Four of these a knee, 6,000 a year, fix the ends of two steel axles in the cast aluminium frame of a prosthetic leg without any play, and are renewed when worn so that the frame is not. Measured inward from the frame's outer seat face, the bore is 12 mm wide and at least 6.6 long, the axle's end tapers by 1 in 6 from 9.97 mm at 6.9 deep, over a length of 6.5 toward the outside, and has an M5 thread for a 90° countersunk screw with an 11.2 mm head; a moving part begins at 7.1 deep, and outside the seat there is a space 16 mm across, where the caps that cover the ends leave the cup 13.6 across and 2.9 out from the seat. Each end carries up to 5.2 kN sideways, and a smaller load that reverses in every step, in wet conditions.

A plain bush would need a press fit in the casting and would still leave play on the axle. This cup is a wedge: the screw pulls it up the taper, and a 0.8 mm slit along one side lets it spread until it grips axle and frame together.

Outside it is 12 mm, inside it has the axle's taper, turned 0.06 mm smaller, so that it has taken up the play of the fits when it reaches its place. Its 13.4 mm flange then still stands 0.4 off the seat. If it landed first, the grip would be lost.

At 5.2 kN the frame's bore sees 5,200 / (12 × 6.6) = 66 MPa from the load, on top of about 45 from the grip: 111 MPa at most. Stainless 303 resists the wet and turns freely, but in the wet it would corrode the aluminium round it, so the cup goes in with jointing compound, which keeps the water out. Outside and taper are cut in one chucking, so they run true; the slit comes last, as the ring would spring open under the tool.

The part in build123d (millimetres):

```python
"""Pivot cup. A slit taper cup; one wedges each end of the knee axle and of the pivot axle in the frame.
z = 0 is its inner end, 6.9 deep from the frame's seat, and z points outward."""

import math
from build123d import *

def steps(z, *parts):
    """A turned outline (diameter, z), upward from z. A part is diameter, length, and its lower and upper chamfer (negative in a bore)."""
    points = []
    for d, length, low, high in ((*part, 0, 0)[:4] for part in parts):
        points += [(d - 2 * low, z), (d, z + abs(low)), (d, z + length - abs(high)), (d - 2 * high, z + length)]
        z += length
    return [p for p, q in zip(points, [(-1, 0), *points]) if math.dist(p, q) > 1e-6]


RUNNING = 0.03  # play of a journal or a slip fit
AXLE, JOURNAL = 12, 10
TAPER = 6
TAPER_ROOT = JOURNAL - RUNNING
CUP_DEPTH = 7
CUP_L = 9.8
CUP_FLANGE = 13.4
CUP_HEAD = 2.5
CUP_SLIT = 0.8
CUP_SINK = 11.3
CUP_BODY = steps(0, (AXLE, CUP_L - CUP_HEAD, 0.3), (CUP_FLANGE, CUP_HEAD, 0, 0.3))
CUP_TIGHT = 0.06  # the cup's taper is so much smaller than the axle's: it has taken up the play of the fits, and grips, when it reaches its place
CUP_ROOT = TAPER_ROOT - CUP_TIGHT
CUP_BORE = [(TAPER_ROOT + 0.7, 0), (CUP_ROOT - 0.4 / TAPER, 0.4), (CUP_ROOT - CUP_DEPTH / TAPER, CUP_DEPTH), (6, CUP_DEPTH), (6, CUP_L - (CUP_SINK - 6) / 2), (CUP_SINK, CUP_L)]


def side(y=0):
    """The plane of side outlines (x, z), at y; its normal is -y."""
    return Plane.XZ.offset(-y)


def shape(points, rounds=None):
    """A sketch through the corners; rounds gives the radius at some of them."""
    with BuildSketch() as sketch:
        with BuildLine():
            Polyline(*points, close=True)
        make_face()
        for corner, radius in (rounds or {}).items():
            fillet(sketch.vertices().sort_by_distance((*corner, 0))[0], radius)
    return sketch.sketch


def half_section(outer, bore=None):
    """The sketch that a turned outline is revolved from."""
    inner = bore or [(0, z) for d, z in (outer[0], outer[-1]) if d]
    return side() * shape([(d / 2, z) for d, z in outer + inner[::-1]])


with BuildPart() as cup:
    revolve(half_section(CUP_BODY, CUP_BORE), Axis.Z)
    Box(CUP_FLANGE, CUP_SLIT, CUP_L, align=(Align.MIN, Align.CENTER, Align.MIN), mode=Mode.SUBTRACT)

result = cup.part
```
